Top cover of a robot vacuum's fan, leading air in from the dust bin. Origin: fan axis at the joint with the housing; z up, mm.

- Housing: a scroll of four arcs, radii 25.6, 28, 30.4, 32.8, centred 1.2 off both axes in turn; then a duct toward -y, x -34 to -12, its floor ending on radius 107.5 about (19.8, 54.5). Wall 0.8.
- Screws, 2.3 mm, at (32.2, 10.2), (-22.4, 29.1), (-38.2, -20), (6.8, -30.5).
- Impeller, 10,500 rpm: vanes reach z -0.7 and radius 24; a dome of radius 13.2 reaches z 19; a 4.8 hub reaches z 25.9.
- Bin: underside at z 3.5, with a port of 38 narrowing to 37.4 at z 20.8, then 33.2. Its lid is at z 29.
- A foam ring, 36.4 x 43.4 x 3, seals under the bin, squeezed to 2.1.
- The bin lifts off; no 8 mm finger may then reach the impeller.
- 1.4 l/s. 200,000 yearly.

The impeller's dome stands far above the scroll, so the cover has to rise with it. A flat plate, 1 mm thick, closes the scroll. A lip 0.8 mm deep enters the housing with 0.1 of play, and four ears take the screws. From the plate a throat of 35 mm bore climbs round the dome, leaving at least 3.2 mm for the air, and narrows to a 28 mm eye at z 21.8. Outside it is 37 mm at its foot, clear of the bin's port.

Round the throat a flat seat at z 1.4 carries the foam ring, which leaves the 2.1 mm asked for.

The eye is guarded by seven curved bars, 1.1 mm wide. The openings pass nothing thicker than about 5.6 mm. A closed cap in the middle covers the spinning hub with 0.9 mm to spare and ends at z 27.8, under the lid.

Everything draws upward or downward, so one polypropylene moulding does it without slides.

CAD program (CadQuery, mm):

```python
"""Fan cover. Its throat rises round the impeller's dome, into the bin's port.

Heights here are above the floor that the robot stands on: the joint with the housing is at z 18.2, not 0.
"""

import math
import cadquery as cq

WALL = 1.0
DRAFT = 1.0
CLEAR = 2.6
BOSS = 4.6
BORE_FLOOR = 0.8
MOTOR_L = 25
MOTOR_SHAFT_L = 9
FAN_Y, FAN_TURN = -58, 20
FAN_TOP_Z = 18.2
FAN_WALL = 0.8
SCROLL_R, SCROLL_STEP, DUCT_X, DUCT_L = 28, 2.4, -12, 64
DUCT_OPEN_R = 107.5
FAN_EARS = [((32.2, 10.2), 15), ((-22.4, 29.1), 125), ((-38.2, -20), 180), ((6.8, -30.5), -80)]
FAN_SEAT_Z = 9.3  # the 130 motor stands upright on its end cap, inside the impeller's dome
FAN_MOTOR_Z = FAN_SEAT_Z + MOTOR_L
THROAT_R, THROAT_Z, EYE_D, EYE_Z = 17.5, 35, 28, 40
GASKET_R = 18.2
GASKET_W = 3.5
GASKET_Z = 19.6


def polar(r, angle, about=(0, 0)):
    return about[0] + r * math.cos(math.radians(angle)), about[1] + r * math.sin(math.radians(angle))


def lean(height, draft=DRAFT):
    return height * math.tan(math.radians(draft))


def turned(profile):
    """Revolves the corners (r, z) about the upright axis."""
    return cq.Workplane("XZ").polyline(profile).close().revolve(360, (0, 0, 0), (0, 1, 0))


def rod(d, z0, z1, draft=0):
    """A round boss or hole of diameter d at z0, which narrows toward z1 by its draft."""
    return turned([(0, z0), (d / 2, z0), (d / 2 - lean(abs(z1 - z0), draft), z1), (0, z1)])


def tongue(at, way, length=4.5):
    """A round-ended ear that reaches back from a screw to its wall."""
    r = BOSS / 2 + 0.4
    return (
        cq.Workplane("XY")
        .moveTo(-length, -r)
        .lineTo(0, -r)
        .threePointArc((r, 0), (0, r))
        .lineTo(-length, r)
        .close()
        .extrude(WALL)
        .rotate((0, 0, 0), (0, 0, 1), way)
        .translate((at[0], at[1], FAN_TOP_Z))
    )


def scroll(offset, z0, z1, reach=None):
    """Four arcs of growing radius round the impeller, and the duct to the rear wall."""
    half, r = SCROLL_STEP / 2, SCROLL_R + offset
    tip_x, tail = DUCT_X + offset, -DUCT_L
    tip_angle = 360 - math.degrees(math.acos((tip_x - half) / (r - SCROLL_STEP)))
    arcs = [((half, -half), tip_angle, 270), ((half, half), 270, 360), ((-half, half), 0, 90), ((-half, -half), 90, 180)]
    outer_x = -half - r - 2 * SCROLL_STEP
    outline = cq.Workplane("XY", origin=(0, 0, z0)).moveTo(*polar(r - SCROLL_STEP, tip_angle, (half, -half)))
    for k, (centre, start, end) in enumerate(arcs):
        arc_r = r + (k - 1) * SCROLL_STEP
        outline = outline.threePointArc(polar(arc_r, (start + end) / 2, centre), polar(arc_r, end, centre))
    body = outline.lineTo(outer_x, tail).lineTo(tip_x, tail).close().extrude(z1 - z0)
    if offset < FAN_WALL / 2:
        tip = cq.selectors.NearestToPointSelector((tip_x, -r, (z0 + z1) / 2))
        body = body.edges("|Z").edges(tip).fillet(0.7 - offset)  # the tongue
    if reach:
        x, y = polar(-FAN_Y, 90 - FAN_TURN)
        body = body.intersect(cq.Workplane("XY", origin=(x, y, z0)).circle(reach).extrude(z1 - z0))
    return body


top, eye_r, guard_z = FAN_TOP_Z + WALL, EYE_D / 2, EYE_Z + WALL
waist, cap_z = THROAT_R - lean(THROAT_Z - FAN_TOP_Z), FAN_MOTOR_Z + MOTOR_SHAFT_L + BORE_FLOOR + 0.9

cover = scroll(-0.1, FAN_TOP_Z - 0.8, FAN_TOP_Z, DUCT_OPEN_R)  # the lip that enters the housing
cover = cover.cut(scroll(-0.1 - WALL, FAN_TOP_Z - 0.8, FAN_TOP_Z))
cover = cover.union(scroll(FAN_WALL, FAN_TOP_Z, top, DUCT_OPEN_R))
for at, way in FAN_EARS:
    cover = cover.union(tongue(at, way))
cover = cover.cut(
    cq.Workplane("XY", origin=(0, 0, FAN_TOP_Z)).pushPoints([at for at, _ in FAN_EARS]).circle(CLEAR / 2).extrude(WALL)
)
cover = cover.union(rod(2 * (GASKET_R + GASKET_W), top, GASKET_Z))
cover = cover.union(
    turned([(0, top), (THROAT_R + WALL, top), (waist + WALL, THROAT_Z + 0.3), (eye_r + 0.6, guard_z), (0, guard_z)])
)
cover = cover.cut(turned([(0, FAN_TOP_Z), (THROAT_R, FAN_TOP_Z), (waist, THROAT_Z), (eye_r, EYE_Z), (0, EYE_Z)]))

# finger guard
bar = (
    cq.Workplane("XY", origin=(0, 0, EYE_Z))
    .moveTo(*polar(4, 0))
    .threePointArc(polar(9.5, 22), polar(eye_r + 0.5, 55))
    .offset2D(1.1 / 2)
    .extrude(WALL)
)
openings = cq.Workplane("XY", origin=(0, 0, EYE_Z)).circle(eye_r - 0.4).circle(4.7).extrude(WALL)
for k in range(7):
    openings = openings.cut(bar.rotate((0, 0, 0), (0, 0, 1), k * 360 / 7))
cover = cover.cut(openings)

cover = cover.union(rod(8.6, guard_z, cap_z + WALL, draft=DRAFT))  # cap over the impeller's hub
cover = cover.cut(rod(6.6, EYE_Z, cap_z, draft=DRAFT))

result = cover
```
